A parachute bay in a glider's humped back needs a cover that is flush in flight and leaves cleanly when released. Datum: the middle of the bay's opening.

- The opening is 406 x 630 mm with 5.5 mm corners, in a double-curved skin.
- Two round posts, glued into the cover, hold it, on the centreline 273.5 mm ahead of and behind the datum. Their necks are 19.8 mm, and their countersunk heads 28.6 mm across.
- An M6 countersunk screw for the lanyard sits on the centreline, 134.5 mm aft.
- A rubber seal fills a 3 mm gap round the edge. Its 2.6 mm lip lies under the cover, on a flange 10.15 mm below the outer surface.
- The parachute's riser, webbing of 25 x 2 mm, comes out between cover and flange at the aft edge, 45 mm to port of the centreline, through a notch in the opening 28 mm wide and 12 mm deep.

Air lifts the cover with about 450 N in all. Springs push each post up with 125 N. Ice, sun, salt water. Two a year; the shop forms plastic sheet but does not laminate.

The lid must continue a double-curved surface, so I have it milled from 60 mm plate of 6061-T651 aluminium. ASA, vacuum-formed over a plug of the hump, would cost less and stands the weather, but it is too soft, as the next sums show. Against salt water the lid is anodised and painted; glue keeps the steel posts off the aluminium, and sealant the lanyard screw.

Thickness follows from the seal. At 8 mm the lid leaves 2.15 mm above the flange, which squeezes the 2.6 mm lip by 0.45 mm. The riser fills 2 mm of that gap, so the lip must be cut away for 28 mm where it passes. Strength is ample: held at posts 547 mm apart, 450 N give 450 x 547 / 8 = 31 N m, or 7 MPa in a section 400 mm wide, before counting the stiffness of the curve. Stiffness decides the material: even with the curve counted (I = 122,000 mm4), a lid of ASA (E = 2,000 MPa) bows 5 x 450 x 547^3 / (384 x 2,000 x 122,000) = 3.9 mm between the posts, so in flight it would stand proud and lift off its lip. Aluminium (E = 69,000 MPa) bows 0.1 mm. Its sides, 200 mm from the line of the posts, rise about 225 x 200^3 / (8 x 69,000 x 26,600) = 0.1 mm more, so the lid stays on its lip. It weighs 5.4 kg, or 53 N, which the springs lift with their 250 N.

In the cold, aluminium shrinks less than the ASA hull, by 0.000072 per degree. From 20 to -15 C the opening closes on the lid by 630 x 35 x 0.000072 = 1.6 mm, or 0.8 mm at each end. A solid seal would then grip the lid, so I ask the seal's designer for a hollow upright that gives 0.8 mm. The frames that carry the latches, 722 mm apart, close by 722 x 35 x 0.000072 = 1.8 mm against the lid, or 0.9 mm at each post. A post has 1 mm of play in its guide, but only 0.5 mm before the end of its release pin. I ask the posts' designer to turn the neck of the groove to 6 mm instead of 8, which makes that 1.5 mm.

The outline is a plain 400 x 624 mm rectangle with square corners, quick to mill. It keeps 3 mm along the sides and still 2 mm at the opening's rounded corners, or 1 mm at -15 C, so it cannot catch. The two 20 mm post holes and the lanyard hole are countersunk, which keeps the heads out of the airstream.

CAD program (build123d, mm):

```python
"""Parachute lid, milled from 6061 aluminium: plastic would bow off the seal between the posts.
Thinner than the hull, so that it can be pressed down on its seal while the release pins go in.

X to port, y aft from the tip of the nose, z up from the belly; the middle of the bay's opening is at x = 0, y = 1310.5."""

import math
from bisect import bisect
from functools import cache
from build123d import *

HEIGHT = 850
NOSE_JOINT, MID_JOINT = 300, 1700
WALL = 10
BUTT = 0.19
NOSE_Z, NOSE_DOME = 245, 170
SEAM_Z, SEAM_RISE = 180, 0.13  # upper and lower shells meet here; the seam climbs aft of the mid joint
HULL = [  # y, half width, belly, width of the chine, lean of the side, top, width of the shoulder, crown
    (0, 134, 110, 120, 2, 368, 118, 18),
    (150, 163, 83, 140, 2, 390, 140, 22),
    (300, 200, 64, 150, 2, 422, 166, 32),
    (500, 252, 50, 158, 2, 460, 210, 46),
    (620, 286, 44, 161, 2, 479, 238, 52),
    (900, 365, 30, 165, 2, 510, 300, 60),
    (1300, 482, 10, 168, 2, 520, 380, 70),
    (1400, 511, 5, 169, 2, 518, 386, 73),
    (1500, 540, 1, 170, 2, 513, 385, 76),
    (1700, 593, 0, 169, 4, 501, 360, 84),
    (1850, 623, 6, 160, 9, 489, 300, 88),
    (2000, 652, 35, 146, 10, 473, 225, 78),
    (2150, 681, 85, 126, 10, 453, 160, 46),
    (2380, 726, 165, 96, 10, 416, 104, 0),
    (2660, 780, 262, 54, 10, 362, 62, 0),
    (2800, 807, 282, 48, 10, 335, 36, 0)]
FRAME_T = 12
FRAME_Y = dict(nose=301, battery=638, front=960, floor=1465, main=1694, drive=2038, hinge=2308)
FRAME_AFT = {name: y + FRAME_T for name, y in FRAME_Y.items()}
EYE_FITTING = (100, 45, 50)
LID_W = 400
LID_LENGTH = 624
LID_T = 8
POST_REACH = 65
POST_D = 20
POST_DROP = 58
LANYARD_Y = 1445
CLEAR = {3: 3.4, 4: 4.5, 5: 5.5, 6: 6.6, 8: 9, 10: 11, 12: 13, 16: 17}
ON = (Align.CENTER, Align.CENTER, Align.MIN)
UNDER = (Align.CENTER, Align.CENTER, Align.MAX)


def facing(point, normal):
    return Plane(Vector(point), z_dir=normal).location


def curves(runs):
    return [Edge.make_spline(run, parameters=list(range(len(run)))) if len(run) > 2 else Edge.make_line(*run) for run in runs]


def holes(places, d, depth=100, lead=0, point=False):
    """Cuts holes down from the places in the part that is being built, with a lead-in chamfer or the drill's point."""
    with Locations(*places):
        Cylinder(d / 2, depth, align=UNDER, mode=Mode.SUBTRACT)
        if lead:
            Cone(d / 2 - lead, d / 2 + lead, 2 * lead, align=UNDER, mode=Mode.SUBTRACT)
        if point:
            with Locations((0, 0, -depth)):
                Cone(0, d / 2, 0.3 * d, align=UNDER, mode=Mode.SUBTRACT)


def sunk(places, d, depth):
    """Cuts holes for ISO 10642 countersunk screws."""
    with Locations(*[at * Pos(0, 0, 1) for at in places]):
        Cone(1, 1.12 * d + 1, 1.12 * d, align=UNDER, mode=Mode.SUBTRACT)
    holes(places, CLEAR[d], depth)


def halve(test, inside, outside):
    """The value at which test turns false, between one that passes and one that fails."""
    for _ in range(24):
        middle = (inside + outside) / 2
        inside, outside = (middle, outside) if test(middle) else (inside, middle)
    return inside


def seam(y):
    return SEAM_Z + SEAM_RISE * max(y - MID_JOINT, 0) + (NOSE_Z - SEAM_Z) * max(1 - y / NOSE_JOINT, 0) ** 3


@cache
def row(y):
    """The hull's sizes at y, on curves through the rows that never overshoot them."""
    k = min(max(bisect([r[0] for r in HULL], y) - 1, 0), len(HULL) - 2)
    rate = lambda i: [(b - a) / (HULL[i + 1][0] - HULL[i][0]) for a, b in zip(HULL[i], HULL[i + 1])]
    slope = lambda i: [2 * p * q / (p + q) if p * q > 0 else 0 for p, q in zip(rate(max(i - 1, 0)), rate(min(i, len(HULL) - 2)))]
    h = HULL[k + 1][0] - HULL[k][0]
    t = (y - HULL[k][0]) / h
    return [(1 + 2 * t) * (1 - t) ** 2 * a + t * (1 - t) ** 2 * h * p + t * t * (3 - 2 * t) * b + t * t * (t - 1) * h * q
            for a, b, p, q in zip(HULL[k], HULL[k + 1], slope(k), slope(k + 1))][1:]


def outside(y, u, side):
    """A point on the upper (1) or lower (-1) skin: u runs from 0 on the centre line to 1 where the rounding begins and 2 at the seam."""
    w, belly, chine, lean, top, shoulder, crown = row(y)
    mid = seam(y)
    width, rise, crown, lean = (shoulder, top - mid - crown, crown, 2) if side > 0 else (chine, belly - mid, 0, lean)
    stop = math.atan2(width, abs(rise) * math.tan(math.radians(lean)))
    t = stop * max(u - 1, 0)
    x = (w - width) * min(u, 1) + width * math.sin(t) / math.sin(stop)
    z = mid + rise * (math.cos(t) - math.cos(stop)) / (1 - math.cos(stop)) + crown * (1 - (x / w) ** 2)
    dome = math.sqrt(1 - (1 - y / NOSE_DOME) ** 2) if y < NOSE_DOME else 1
    return Vector(x * dome, y, NOSE_Z + (z - NOSE_Z) * dome)


def normal(y, u, side):
    p = outside(y, u, side)
    return (outside(y, u + 1e-4, side) - p).cross(outside(y + 1e-3, u, side) - p).normalized() * side


def skin(y, u, side, depth=0, plate=0):
    """The point at station y that lies depth under the skin; with plate, the square edge of a plate so thick stays that deep."""
    at, point = y, outside(y, u, side)
    for _ in range(4 if depth else 0):
        way = normal(at, u, side)
        point = outside(at, u, side) - way * (depth + plate / 2 * abs(way.Y))
        at = max(at + y - point.Y, 0.01)
    return Vector(point.X, y, point.Z)


def on_skin(x, y, side):
    """The place on the skin over or under (x, y), with its z pointing out."""
    u = halve(lambda u: outside(y, u, side).X < abs(x), 0, 2)
    point, way = outside(y, u, side), normal(y, u, side)
    return facing((x, y, point.Z), (math.copysign(way.X, x), way.Y, way.Z))


def top(y):
    return outside(y, 0, 1).Z


def arch(y, side, depth=0, gap=0, plate=0):
    """Half a section from seam to seam as three runs of points: starboard rounding, middle, port rounding."""
    turn = [skin(y, 1 + k / 10, side, depth, plate) for k in range(11)]
    rim = seam(y) + side * gap if y > NOSE_DOME else (turn[-1].Z + skin(y, 2, -side, depth).Z) / 2
    way = turn[-1] - skin(y, 1.99, side, depth, plate)
    turn[-1] += way * ((rim - turn[-1].Z) / way.Z)
    middle = [skin(y, k / 3, side, depth, plate) for k in range(3)] + turn[:1]
    flip = lambda points: [Vector(-p.X, p.Y, p.Z) for p in points[::-1]]
    return flip(turn), flip(middle[1:]) + middle, turn


def stations(first, last, step=50):
    count = round(abs(last - first) / step)
    return [first + (last - first) * k / count for k in range(count + 1)]


@cache
def shell(side, first, last, depth=0, wall=WALL):
    """A length of the upper or lower skin."""
    sections = []
    for y in stations(first, last):
        out, inner = arch(y, side, depth, BUTT / 2), arch(y, side, depth + wall, BUTT / 2)
        sections.append(Face(Wire(curves([*out, (out[2][-1], inner[2][-1]), *inner, (inner[0][0], out[0][0])]))))
    with BuildPart() as part:
        loft(sections)
    return part.part


POST_Y = (FRAME_AFT["front"] + POST_REACH, FRAME_Y["main"] - EYE_FITTING[1] - POST_REACH)
LID_Y = sum(POST_Y) / 2
LATCH_Z = [round(top(y)) - POST_DROP for y in POST_Y]
LATCH_AT = [Location((0, y, z), (0, 0, turn)) for y, z, turn in zip(POST_Y, LATCH_Z, (0, 180))]
LANYARD = on_skin(0, LANYARD_Y, 1)
LID_STOCK = (LID_Y - LID_LENGTH / 2 - 30, LID_Y + LID_LENGTH / 2 + 30)

with BuildPart() as part:
    add(shell(1, *LID_STOCK, wall=LID_T))
    with Locations((0, LID_Y)):
        Box(LID_W, LID_LENGTH, HEIGHT, align=ON, mode=Mode.INTERSECT)
    for at in LATCH_AT:
        with Locations(at * Pos(0, 0, POST_DROP + 3)):
            Cylinder(POST_D / 2, 30, align=UNDER, mode=Mode.SUBTRACT)
            Cone(0, POST_D / 2 + 8, POST_D / 2 + 8, align=UNDER, mode=Mode.SUBTRACT)
    sunk([LANYARD], 6, 15)

result = part.part
```
